- Foot of the rear frame of an equipment tower on a robot's deck.
- Deck: 5 mm aluminium plate, 610 mm wide; two M6 clearance holes, 270 mm each side of the middle, on the rail's line.
- Two upright posts of 30 mm slotted profile stand on top, centres 215 mm each side of the middle. Corner brackets on their inner sides hold them, each with one M5 into this part.
- The tower's side walls are 231 mm from the middle. Fixings to the deck must be reachable from outside them, with a key from above.
- Load: half of a 12 kg tower, shaken; allow 250 N up or down.
- Open to rain and spray. Ten a year.

The posts are 30 mm slotted profile, and the same profile makes the best foot for them. Its upper slot takes the brackets' M5 nuts wherever they come to lie, so nothing has to be drilled for the posts. I buy it in 6063 and saw it to 620 mm, which covers the deck's width with 5 mm over at each end.

That length carries the rail past the tower's walls, so the two deck screws stand outside, where a key reaches them from above. They pass 6.6 mm holes drilled through the full height, 270 mm from the middle.

The holes run through the open slot, where an M6 head would find little to bear on, so thick washers must bridge it. The rail lies on the deck along nearly its whole length, so 250 N down hardly bends it. Pulled up, it hangs on the two screws, 540 mm apart. Even with all 250 N at its middle that makes 34 N m, about 18 MPa on the section's 1900 mm³, and 0.4 mm of bend, which is little for 6063. At 125 N a screw the fixing has plenty in hand.

The part in CadQuery (millimetres):

```python
"""Cross rail."""

import cadquery as cq

CLEAR = {2.5: 2.9, 3: 3.4, 4: 4.5, 5: 5.5, 6: 6.6, 8: 9}
SLOTS = {20: (3.1, 1.8, 5.5, 3.3, 6, 4.2, 5), 30: (4.1, 2.2, 8.25, 5.4, 9, 6.8, 8)}
PROFILE_CORNER, PROFILE_CORNER_D = 11.6, 4.2
POST = 30
CROSS_RAIL_L, CROSS_RAIL_BOLT_Y = 620, 270


def slotted_profile(size, length, cross=(), cross_d=0):
    """Slotted aluminium profile along z, centred. Cross holes run along y."""
    opening, lip, cavity, side, deep, core, _ = SLOTS[size]
    half = [(size / 2 + 1, opening), (size / 2 - lip, opening), (size / 2 - lip, cavity), (size / 2 - side, cavity), (size / 2 - deep, cavity - deep + side)]
    profile = (
        cq.Workplane("XY")
        .box(size, size, length)
        .edges("|Z")
        .fillet(size / 15)
        .faces(">Z")
        .workplane()
        .hole(core)
    )
    if size == POST:
        profile = (
            profile.faces(">Z")
            .workplane()
            .rarray(2 * PROFILE_CORNER, 2 * PROFILE_CORNER, 2, 2)
            .hole(PROFILE_CORNER_D)
        )
    slot = (
        cq.Workplane("XY")
        .polyline(half + [(x, -y) for x, y in half[::-1]])
        .close()
        .extrude(length / 2, both=True)
    )
    for i in range(4):
        profile = profile.cut(slot.rotate((0, 0, 0), (0, 0, 1), 90 * i))
    if cross:
        bolts = (
            cq.Workplane("XZ")
            .pushPoints([(0, z) for z in cross])
            .circle(cross_d / 2)
            .extrude(size / 2, both=True)
        )
        profile = profile.cut(bolts)
    return profile


def make_cross_rail():
    return slotted_profile(POST, CROSS_RAIL_L, cross=(-CROSS_RAIL_BOLT_Y, CROSS_RAIL_BOLT_Y), cross_d=CLEAR[6])


result = make_cross_rail()
```
